Inside each of two robot joints, a reducer's input hub slides onto a keyed Ø14 motor shaft and must be held there endwise. The hub is Ø23 outside and ends 0.5 mm beyond the shaft. An M5 screw with a Ø8.5 head goes into the shaft's end and pulls with about 6.5 kN. Design the piece between screw head and hub. It is fitted after the reducer, through its Ø18 output bore, and runs in grease at up to 6,500 rpm. We need 3,000 a year.

The piece has to pass a Ø18 bore and still bear on a hub with a Ø14 hole. That leaves little choice of diameter: Ø17 gives 0.5 mm of room all round on the way in and a bearing ring 1.5 mm wide. Its area is 73 mm² before the keyway, so 6.5 kN presses at about 90 MPa.

I make it 3 mm thick. The pull passes from the head's edge to the hub's, 2.75 mm further out, and tries to dish the ring. Fully plastic, its 5.75 × 3 mm section needs 6,500 × 2.75 / (2π × 5.75 × 3² / 4) = 220 MPa to resist; drawn free-cutting steel yields near 375 MPa. The hole is Ø5.5 for the M5 screw. The hub stands 0.5 mm past the shaft, so a flat underside clamps the hub and never the shaft's end.

It is a bar-lathe part, turned and parted off. A 0.5 mm chamfer on the outer top edge leaves the bearing face at its full width.

CAD program (build123d, mm):

```python
"""Clamp washer."""

from build123d import *

UP = (0, 0, 1)
CLEAR = {3: 3.4, 4: 4.5, 5: 5.5, 6: 6.6, 8: 9}
LEAD_IN = 0.5
CLAMP_D = 17
CLAMP_T = 3


def outline(points, plane=Plane.XZ):
    with BuildSketch(plane) as sketch:
        Polygon(*points, align=None)
    return sketch.sketch


def spin(profile, at=(0, 0), mode=Mode.ADD):
    """Revolves (radius, height) points about an upright axis."""
    revolve(outline(profile, Plane.XZ.shift_origin((at[0], 0, 0)).offset(-at[1])), Axis((at[0], at[1], 0), UP), mode=mode)


CLAMP_OUTSIDE = [(CLAMP_D / 2 - LEAD_IN, CLAMP_T), (CLAMP_D / 2, CLAMP_T - LEAD_IN), (CLAMP_D / 2, 0)]

with BuildPart() as part:
    spin([(CLEAR[5] / 2, 0), (CLEAR[5] / 2, CLAMP_T), *CLAMP_OUTSIDE])

result = part.part
```
